- One of three jaws, 120° apart, that slide radially in a lathe chuck; its inner end grips 5 to 75 mm bar; it also holds rings by bores of 75 to 180 mm.
- Depths from the chuck's face, radii from its axis.
- Slot: 22.4 wide, 22 deep. Wall ribs, 2 to 10 deep, leave a 12 gap. Play 0.02 to 0.04.
- Drive: spiral rib 4.35 wide, 9 pitch, crest at 17.55, groove floor at 22.05, three turns from radius 50 to 77; flank radii 48 to 79. With the gripping end at radius 14.5, groove middles lie at 56 and 65. The spiral is square to the slot 1.4 mm anticlockwise of its middle.
- Travel of the gripping end: radius 2 to 43. Three teeth should bear over the working range.
- Load: 22 kN grip, 27 kN from the spiral.
- Room in front of the face: 50.
- Chips, coolant, 2,000 r/min.
- Slot marked with one dot.
- 5,000 a year.

Wear and a 27 kN push call for case-hardened 16MnCr5, milled from a blank and ground on guides, teeth and gripping faces.

Eight teeth at 9 mm pitch keep three bearing over the working range. Their flanks have radii of 47 mm (convex) and 80 mm (concave), tighter and flatter than any turn of the spiral, so no tooth rides on its edges. At 9 kN a tooth the root sees about 390 MPa. An 11.97 mm web between the side grooves runs in the 12 mm gap with 0.03 mm of play.

The nose is bevelled to a 6 mm land, so that three jaws can close on thin bar, and serrations cross it. Behind it are three levels, 12 mm apart, with curved risers for rings. The first two risers overlap in range, so no bore size is missed. A relief under each of these risers gives the grinding wheel room. One dot under the tail matches the slot.

CAD program (FreeCAD, mm):

```python
"""Jaw 1.

x runs outward from the gripping end, not from the chuck's axis; z = 0 is the chuck's face, and depths are negative.
"""

import FreeCAD as App
import Part
from FreeCAD import Vector
from math import radians, sqrt, tan

JAWS = 3
DOT_D = 2
DOT_PITCH = 4
JAW_DOTS_X = 81
RIB_TOP_Z, RIB_BOTTOM_Z, RIB_GAP, RIB_PLAY = -2, -10, 12, 0.03
JAW_W, JAW_TOP_Z, FOOT_Z, JAW_CHAMFER = 22, 34, -16.5, 1.5
LAND_W, NOSE_ANGLE = 6, 120
BEVEL_X = (JAW_W - LAND_W) / 2 / tan(radians(NOSE_ANGLE / 2))
WEB_W = RIB_GAP - RIB_PLAY
GROOVE_TOP_Z, GROOVE_BOTTOM_Z = RIB_TOP_Z + RIB_PLAY / 2, RIB_BOTTOM_Z - RIB_PLAY / 2
STEP_CENTRE = -4  # all arcs of the steps are struck from here
STEP_H, RISER_R, PAD_R, PAD_H = 12, (32.5, 61, 89), (49, 76.5), 0.5
RELIEF_H, RELIEF_DEPTH = 2, 0.8  # under each riser
RUN_OUT_R, RUN_OUT_GAP = 2, 2.5  # the treads' chamfers run out just before the risers
SERRATIONS, SERRATION_Z, SERRATION_PITCH, SERRATION_W, SERRATION_DEPTH = 7, 27, 6.5, 1.5, 0.8
JAW_TEETH, FIRST_TOOTH, TOOTH_W, TOOTH_H = 8, 5.5, 4.4, 4.5  # three teeth of each jaw bear over the rated range
ROOT_R = 0.5  # at the roots of the teeth and of the spiral
CONVEX_R, CONCAVE_R = 47, 80  # tooth flanks: tighter than the spiral's first turn, flatter than its last
TIPS_Z = FOOT_Z - TOOTH_H
PITCH = 9
SPIRAL_ARC = 30  # degrees in each arc of the spiral
CONTACT_Y = PITCH * SPIRAL_ARC / 720 / tan(radians(SPIRAL_ARC / 2))  # the spiral is square to a jaw this far off the jaw's middle


def tooth_x(number, tooth):
    """The middle of a tooth of jaw 1, 2 or 3: each jaw's teeth lie a third of a pitch further out."""
    return FIRST_TOOTH + PITCH * (tooth + (number - 1) / JAWS)


def tread_z(step):
    return JAW_TOP_Z - STEP_H * step


def riser_x(step, y):
    return STEP_CENTRE + sqrt(RISER_R[step] ** 2 - y**2)


def flank_x(x, radius, y):
    """Where a tooth flank that peaks at x lies at a given y."""
    return x - radius + sqrt(radius**2 - (y - CONTACT_Y) ** 2)


def tooth_plan():
    """One jaw tooth, seen along the chuck's axis."""
    front, back, side = TOOTH_W / 2, -TOOTH_W / 2, JAW_W / 2
    a = Vector(flank_x(front, CONVEX_R, -side), -side, FOOT_Z)
    b = Vector(flank_x(front, CONVEX_R, side), side, FOOT_Z)
    c = Vector(flank_x(back, CONCAVE_R, side), side, FOOT_Z)
    d = Vector(flank_x(back, CONCAVE_R, -side), -side, FOOT_Z)
    return Part.Face(Part.Wire([
        Part.Arc(a, Vector(front, CONTACT_Y, FOOT_Z), b).toShape(),
        Part.LineSegment(b, c).toShape(),
        Part.Arc(c, Vector(back, CONTACT_Y, FOOT_Z), d).toShape(),
        Part.LineSegment(d, a).toShape(),
    ]))


number = 1

half, length = JAW_W / 2, RISER_R[-1]
jaw = Part.makeBox(length, JAW_W, JAW_TOP_Z - FOOT_Z, Vector(0, -half, FOOT_Z))

# teeth with round roots, and the dots behind them
tooth = tooth_plan().extrude(Vector(0, 0, -TOOTH_H))
teeth = [tooth.translated(Vector(tooth_x(number, i), 0, 0)) for i in range(JAW_TEETH)]
jaw = jaw.fuse(teeth).removeSplitter()
roots = [e for e in jaw.Edges if isinstance(e.Curve, Part.Circle) and abs(e.CenterOfMass.z - FOOT_Z) < 1e-4]
jaw = jaw.makeFillet(ROOT_R, roots)
for i in range(number):
    y = DOT_PITCH * (i - (number - 1) / 2)
    jaw = jaw.cut(Part.makeCone(DOT_D / 2, 0, DOT_D / 2, Vector(JAW_DOTS_X, y, FOOT_Z)))

# nose
outline = [(0, -LAND_W / 2), (BEVEL_X, -half), (length, -half), (length, half), (BEVEL_X, half), (0, LAND_W / 2)]
points = [Vector(x, y, -JAW_TOP_Z) for x, y in outline]
nose = Part.Face(Part.makePolygon(points + points[:1])).extrude(Vector(0, 0, 2 * JAW_TOP_Z))
jaw = jaw.common(nose).removeSplitter()
top_face = max(jaw.Faces, key=lambda face: face.CenterOfMass.z)
jaw = jaw.makeChamfer(JAW_CHAMFER, top_face.Edges)

# curved steps: riser, relief, raised pad, chamfered edge
section, top = [(0, TIPS_Z), (0, JAW_TOP_Z)], JAW_TOP_Z
for step, riser in enumerate(RISER_R):
    edge = tread_z(step) - JAW_CHAMFER
    section += [(riser - (top - edge), top), (riser, edge)]
    if step < len(PAD_R):
        pad = tread_z(step + 1)
        top = pad - PAD_H
        section += [(riser, pad + RELIEF_H), (riser - RELIEF_DEPTH, pad + RELIEF_H), (riser - RELIEF_DEPTH, pad),
                    (PAD_R[step], pad), (PAD_R[step] + PAD_H, top)]
section.append((length, TIPS_Z))
# half a turn, from -y round to +y, spans the whole jaw
points = [Vector(STEP_CENTRE, -r, z) for r, z in section]
steps = Part.Face(Part.makePolygon(points + points[:1])).revolve(Vector(STEP_CENTRE, 0, 0), Vector(0, 0, 1), 180)
jaw = jaw.common(steps).removeSplitter()

# chamfers along the treads
depth = JAW_CHAMFER + 0.1
bottom_r = RUN_OUT_R - depth
for step in range(1, len(RISER_R)):
    x, z = riser_x(step - 1, half) + RUN_OUT_GAP, tread_z(step)
    for side in (-1, 1):
        y = side * (half + RUN_OUT_R - JAW_CHAMFER)
        run_out = Part.makeCone(bottom_r, RUN_OUT_R, depth, Vector(x, y, z - depth), Vector(0, 0, 1), 180)
        run_out.rotate(Vector(x, y, z), Vector(0, 0, 1), 90)
        points = [
            Vector(x, y - RUN_OUT_R, z),
            Vector(x, y - bottom_r, z - depth),
            Vector(x, y + bottom_r, z - depth),
            Vector(x, y + RUN_OUT_R, z),
        ]
        chamfer = Part.Face(Part.makePolygon(points + points[:1])).extrude(Vector(length, 0, 0))
        jaw = jaw.cut(run_out.fuse(chamfer))

# guide grooves
groove_w = JAW_W - WEB_W
for y in (-half, half):
    groove = Part.makeBox(2 * length, groove_w, GROOVE_TOP_Z - GROOVE_BOTTOM_Z,
                          Vector(-length, y - groove_w / 2, GROOVE_BOTTOM_Z))
    jaw = jaw.cut(groove)

# serrations across the land
for i in range(SERRATIONS):
    z = SERRATION_Z - SERRATION_PITCH * i
    serration = Part.makeBox(2 * SERRATION_DEPTH, JAW_W, SERRATION_W,
                             Vector(-SERRATION_DEPTH, -half, z - SERRATION_W / 2))
    jaw = jaw.cut(serration)

result = jaw.removeSplitter()
Part.show(result)
```
